Please design a loose tray for the bottom of a delivery rover's cargo room. It takes 55 kg of parcels and groceries, holds what they spill, and lifts out by hand for washing and for access to a hatch below.

Datum: the hatch's top face, at its centre; X fore and aft.

- The hatch lies flat under the tray. Six screw heads stand on it at X 0 and ±160, Y ±175, each 4.2 mm high on a 9 mm washer. Four more stand at X ±214, Y ±90.
- The floor beside the hatch rises at 40°; its surface passes Y ±223 at datum height.
- Door ribs swing at X ±210.
- The door sills top out at Z 50, and goods slide in over them.

Temperatures are outdoor ones. We build 25 a year and can afford only a simple tool.

Spills decide the form: a tray with an unbroken floor and a rim all round. I thermoform it from 3 mm ABS over a plug, a tool that 25 pieces a year can carry. The wall comes out at about 2.7 mm. The hatch supports the floor, so the 540 N of cargo does not have to be carried by the plastic in bending.

The foot is 396 × 418 mm. The long sides lean out at 40°, parallel to the floor beside them and clear of it. The ends have 10° of draft and reach X ±204 at the rim, 6 mm short of the ribs and clear of the four end screws. At 32 mm high the rim stays below the sills, so goods do not catch on it.

Six dimples, 5.5 mm high, sit over the side screws. They clear the heads by 1.3 mm and keep the tray in place without fasteners.

CAD program (CadQuery, mm):

```python
"""Cargo liner. A thermoformed tray for the cargo, with a whole floor, which lifts out; its dimples sit over the hatch's screws and locate it."""

from math import radians, tan
import cadquery as cq

DECK_Y = 211
FLARE = 40
BULKHEAD_X = 240
COAMING = (428, 350)
HATCH_SIDE_SCREWS = (-160, 0, 160)
LINER_X, LINER_Y, LINER_H, LINER_T, LINER_DRAFT, DIMPLE_R, DIMPLE_H = 198, 245, 32, 2.7, 10, 16, 5.5


def setback(angle, radius):
    """From a sharp corner to where its radius begins."""
    return radius * tan(radians(abs(angle)) / 2)


SIDE_FIXINGS = [(x, way * COAMING[1] / 2) for way in (-1, 1) for x in HATCH_SIDE_SCREWS]


def liner_body(inset=0, height=LINER_H):
    """The liner's underside, which lies on the hatch and clears the deck's flares, or the room so far inside it."""
    foot = DECK_Y - 2 - setback(FLARE, inset)
    end, rise = LINER_X - setback(90 - LINER_DRAFT, inset), height - inset
    body = (
        cq.Workplane("XY", origin=(0, 0, inset))
        .rect(2 * end, 2 * foot)
        .workplane(offset=rise)
        .rect(2 * (end + rise * tan(radians(LINER_DRAFT))), 2 * (foot + rise / tan(radians(FLARE))))
        .loft(ruled=True)
        .edges("not >Z")
        .fillet(6 - inset)
    )
    dimples = (
        cq.Workplane("XY", origin=(0, 0, DIMPLE_H - DIMPLE_R))
        .pushPoints(SIDE_FIXINGS)
        .sphere(DIMPLE_R + inset)
    )
    return body.cut(dimples)


liner = (
    liner_body()
    .cut(liner_body(LINER_T, LINER_H + 1))
    .intersect(cq.Workplane("XY").box(2 * BULKHEAD_X, 2 * LINER_Y, LINER_H, centered=(True, True, False)))
)

result = liner
```
